When a spring-applied brake closes, its friction disc is pushed with 77 N against this part, which must stay flat, because the brake's whole air gap is only 0.15 mm. The lining touches it between 21 and 26.4 mm diameter, and a boss 20.2 mm across passes through its middle; three pillars end level with the lining's face at 15.3 mm radius, 120° apart, and take M2 screws with heads 2 mm high. This part stands still in a 35 mm bore, where the next component begins 4.15 mm from the lining's face; one friction face brings 0.27 N m, and 30,000 are needed a year.

Thickness is what matters here, and the room decides it. Of the 4.15 mm in front of the lining, the screw heads need 2, so the plate can have little more than 2 mm. I make it 1.9 mm, which leaves 0.25 mm free.

That is stiff enough. Each third of the ring carries 26 N over a 32 mm arc. As a beam 6.7 mm wide and held at both ends, it bends about 0.003 mm, before any twist.

The ring is 34.4 mm outside and 21 mm inside, so it covers the whole lining and clears the boss by 0.4 mm all round. It is blanked from S235 sheet, then ground flat. The three 2.2 mm holes lie only 0.8 mm from the rim. Punches would tear so narrow an edge in sheet this thick, so the holes are drilled in a jig.

The model, in build123d:

```python
"""Fixed plate."""

from build123d import *

GUIDE_R = 15.3
GUIDE_ANGLE = 30
PLATE_D = 34.4
PLATE_T = 1.9
PLATE_HOLE = 2.2
LINING_ID = 21


def ring(outside, inside, z=0):
    with BuildSketch(Plane.XY.offset(z)) as sketch:
        Circle(outside / 2)
        Circle(inside / 2, mode=Mode.SUBTRACT)
    return sketch.sketch


with BuildPart() as plate:
    extrude(ring(PLATE_D, LINING_ID), PLATE_T)
    with PolarLocations(GUIDE_R, 3, GUIDE_ANGLE):
        Hole(PLATE_HOLE / 2)

result = plate.part
```
